Design the sliding bolt that keeps a drone's battery door shut, for 300 doors a year in rain and dust. It runs upright in a greased groove in the door, 5.2 mm wide and deep. The datum is the underside of a fixed catch plate, 4 mm thick, with a window 8 mm wide and 5.6 mm front to back above the groove. With the door latched, a finger knob with an M3 thread sits 47 mm below the datum and can move down 4.5 mm. A spring 4.6 mm across then ends 52 mm below it, pushing up with 3 N, and with 5.4 N when drawn back. Pushing the door shut must work the bolt without touching the knob; the plate's lip is bevelled to 1.5 mm above the datum. The pack can press the door outwards with 15 N at the catch.

Bright square bar is already the right shape for a square groove, so I saw a 5 × 5 mm length of 303 stainless, which won't rust in place. It has 0.2 mm of play in the groove.

From the spring's end, 52 mm down, to 3 mm inside the window makes it 55 mm long. Drawn back by 4.5 mm, its tip clears the plate by 1.5 mm.

The tip slopes at 25 degrees, falling 2.2 mm towards the box. Its leading edge then stands 0.8 mm above the datum and passes under the 1.5 mm lip, and the slope turns the push on the door into a downward stroke. A flat 0.3 mm wide is left at the top so that the tip isn't a knife edge. The outer face stays square: the 15 N pushes it flat against the window and can't cam it down.

An M3 thread right through, 5 mm from the lower end, takes the knob.

The part in build123d (millimetres):

```python
"""Latch bolt, upright, with +y towards the box. Its lower end is at z = 0, 52 mm below the datum when latched.

BOX_H and KNOB_Z are heights above the battery box's underside, which lies 90 mm below the datum."""

from build123d import *

BOX_H = 90
BOLT_W = 5
BOLT_T = 5
BOLT_CATCH = 3
BOLT_TAIL = 5
BOLT_RAMP, BOLT_TIP = 25, 0.3  # degrees to the door's travel; ramp and groove are greased
KNOB_Z = 43
BOLT_Z = KNOB_Z - BOLT_TAIL
BOLT_L = BOX_H + BOLT_CATCH - BOLT_Z
UP = (Align.CENTER, Align.CENTER, Align.MIN)

with BuildPart() as bolt:
    Box(BOLT_W, BOLT_T, BOLT_L, align=UP)
    split(bisect_by=Plane(Pos(0, BOLT_TIP - BOLT_T / 2, BOLT_L) * Rot(-BOLT_RAMP, 0, 0)), keep=Keep.BOTTOM)  # lead-in, for pushing the door shut
    with Locations(Plane.XZ), Locations((0, BOLT_TAIL)):
        Hole(3 / 2)

result = bolt.part
```
